In a small servo gearbox, a 46-tooth wheel 1.2 mm thick turns at 2,840 rpm and must drive the next wheel through this pinion. 200,000 are needed a year.

Measured upwards from the shared lower thrust face:

- The driving wheel occupies 0 to 1.2 mm and delivers 89 mN m at stall. It has to sit on this part, flush below.
- The driven wheel has 49 teeth, module 0.3, 20 degrees, shift -0.5, on an axis 9 mm away, from 1.55 to 3.05 mm.
- The gear above rests on this part's end, at 3.4 mm.
- Both turn on a fixed, ground pin of 2 mm h6, in grease.

The spacing gives 60 teeth in all, so this pinion has 11. A shift of +0.5 avoids undercut, which needs 0.35, and thickens the root. The tip circle is 4.15 mm.

The stalled tooth force is 89 / 1.65 = 54 N. On 1.5 mm of face that is 120 MPa before the form factor, with only 0.4 mm of rim between root and bore. That asks for case-hardened steel: turned and reamed from bar, hobbed, then hardened.

The lower 1.2 mm is turned down to 3.5 mm. The tooth stubs left there press into a matching hole in the driving wheel, so no key or weld is needed.

Pressing closes the thin rim. The bore is therefore reamed to 2.05 mm, not to a close running fit; I expect it to lose up to 0.04 mm, to be measured on first parts. Total length is 3.4 mm, with both bore ends chamfered by 0.1 mm.

The part in CadQuery (millimetres):

```python
"""First pinion."""

import math
import cadquery as cq

MODULE = 0.3
TEETH = 11
SHIFT = 0.5
TIP_D = 4.15
PRESSURE_ANGLE = 20
BACKLASH = 0.02
FACE_1 = 1.2
FACE_2 = 1.5
STUB_1_D = 3.5
BORE_CHAMFER = 0.1
BORE_1_D = 2.05
BUSH_L = 2
GEAR_GAP = 0.35
DECK_Z0 = 20.4
GEAR_1_Z = DECK_Z0 + BUSH_L
WHEEL_2_Z = GEAR_1_Z + FACE_1 + GEAR_GAP
GEAR_3_Z = WHEEL_2_Z + FACE_2 + GEAR_GAP


def polar(radius, angle):
    return radius * math.cos(math.radians(angle)), radius * math.sin(math.radians(angle))


def toothed():
    """Involute teeth, the first centred on +X."""
    alpha, pitch_r = math.radians(PRESSURE_ANGLE), MODULE * TEETH / 2
    root_d = MODULE * (TEETH - 2.5 + 2 * SHIFT)
    base_r, root_r, tip_r = pitch_r * math.cos(alpha), root_d / 2, TIP_D / 2
    thickness = MODULE * (math.pi / 2 + 2 * SHIFT * math.tan(alpha)) - BACKLASH

    def half_angle(r):
        roll = math.acos(min(base_r / r, 1))
        return math.degrees(thickness / 2 / pitch_r + math.tan(alpha) - alpha - math.tan(roll) + roll)

    radii = [root_r + (tip_r - root_r) * k / 4 for k in range(5)]
    step = 360 / TEETH
    outline = cq.Workplane("XY").moveTo(*polar(root_r, -half_angle(root_r)))
    for middle in (k * step for k in range(TEETH)):
        rise = [polar(r, middle - half_angle(r)) for r in radii]
        fall = [polar(r, middle + half_angle(r)) for r in reversed(radii)]
        outline = (
            outline.spline(rise[1:], includeCurrent=True)
            .threePointArc(polar(tip_r, middle), fall[0])
            .spline(fall[1:], includeCurrent=True)
            .threePointArc(polar(root_r, middle + step / 2), polar(root_r, middle + step - half_angle(root_r)))
        )
    return outline.close()


def pinion_teeth(length, stub_d, stub_l):
    """One end is turned down, and the stubs of its teeth are pressed into the wheel."""
    turned = cq.Workplane("XY").circle(TIP_D).circle(stub_d / 2).extrude(stub_l)
    return toothed().extrude(length).cut(turned)


length = GEAR_3_Z - GEAR_1_Z
bore = cq.Workplane("XY").circle(BORE_1_D / 2).extrude(length)

result = (
    pinion_teeth(length, STUB_1_D, FACE_1)
    .cut(bore)
    .edges("%CIRCLE")
    .edges(cq.selectors.RadiusNthSelector(0))
    .chamfer(BORE_CHAMFER)
)
```
